- Job: with an M4 button screw, clamps two overlapping frame tongues of a worn back support at the chosen width. The dealer slackens it, slides the tongues and tightens it again.
- Datum: the outer face of the first tongue, where the nut goes in.
- First tongue: 5 mm thick, painted, with an oblong hole 10 × 6.4 mm, round at its ends.
- Second tongue: from 5 to 10 mm deep, with a long slot 6.4 mm wide that must slide along the nut without rattling.
- The screw enters from the far side through a 1 mm washer and is 12 mm long.
- Only the screw may need a tool. It is tightened to 2 N m, about 2.5 kN of clamp.
- Sweat, rain and dust.
- 1,200 a year.

The nut has to hold itself against 2 N m, and the oblong hole offers the grip. I give the neck two flats 6.1 mm apart, which lie in the 6.4 mm hole. They are 5.2 mm long and the hole's straight sides only 3.6 mm, so their ends reach into its rounds and have just 0.05 mm of room on each side. A coat of paint would fill that, so the hole must be masked when the frame is painted. The neck is 8 mm across and ends 4.6 mm deep, so it stays inside the first tongue.

From there a 6 mm round sleeve guides the slot. It stops at 9.6 mm, 0.4 mm short of the far face, so the washer bears on the tongue and not on the nut. If the sleeve reached through, the screw would tighten on it and the joint would stay loose.

The head is 12 mm across and laps the hole by 1 mm at each end. At 2 mm high it stays low on the frame, and the thread runs right through it. Apart from the flats everything is round, so it is turned and tapped from 303 bar, which resists sweat and cuts freely.

CAD program (CadQuery, mm):

```python
"""Frame nut. Its flats keep it from turning in one tongue's hole, and its sleeve guides the other's slot; the sleeve stops short, so that the screw clamps both."""

import cadquery as cq

FRAME_T = 5
SLOT_W, SLOT_PLAY, WIDTH_THREAD, NUT_HEAD = 6.4, 0.4, 4, (12, 2)
NUT_NECK_D = 8
NUT_FLATS = 6.1


def turned(points):
    """A solid of revolution about z from its (radius, z) outline."""
    return cq.Workplane("XZ").polyline(points).close().revolve(360, (0, 0, 0), (0, 1, 0))


def sleeve_nut_outline(grip):
    bore, sleeve, neck, head = WIDTH_THREAD / 2, (SLOT_W - SLOT_PLAY) / 2, NUT_NECK_D / 2, NUT_HEAD[0] / 2
    tip, step = 0.4 - grip, 0.4 - grip / 2
    return [(bore, tip), (sleeve - 0.3, tip), (sleeve, tip + 0.3), (sleeve, step), (neck - 0.3, step), (neck, step + 0.3), (neck, 0), (head, 0), (head, NUT_HEAD[1] - 0.5), (head - 0.5, NUT_HEAD[1]), (bore, NUT_HEAD[1])]


grip = 2 * FRAME_T

flats = (
    cq.Workplane("XY")
    .pushPoints([(0, side * (NUT_FLATS + NUT_NECK_D) / 2) for side in (1, -1)])
    .rect(NUT_NECK_D, NUT_NECK_D)
    .extrude(-grip)
)
nut = turned(sleeve_nut_outline(grip)).cut(flats)

result = nut
```
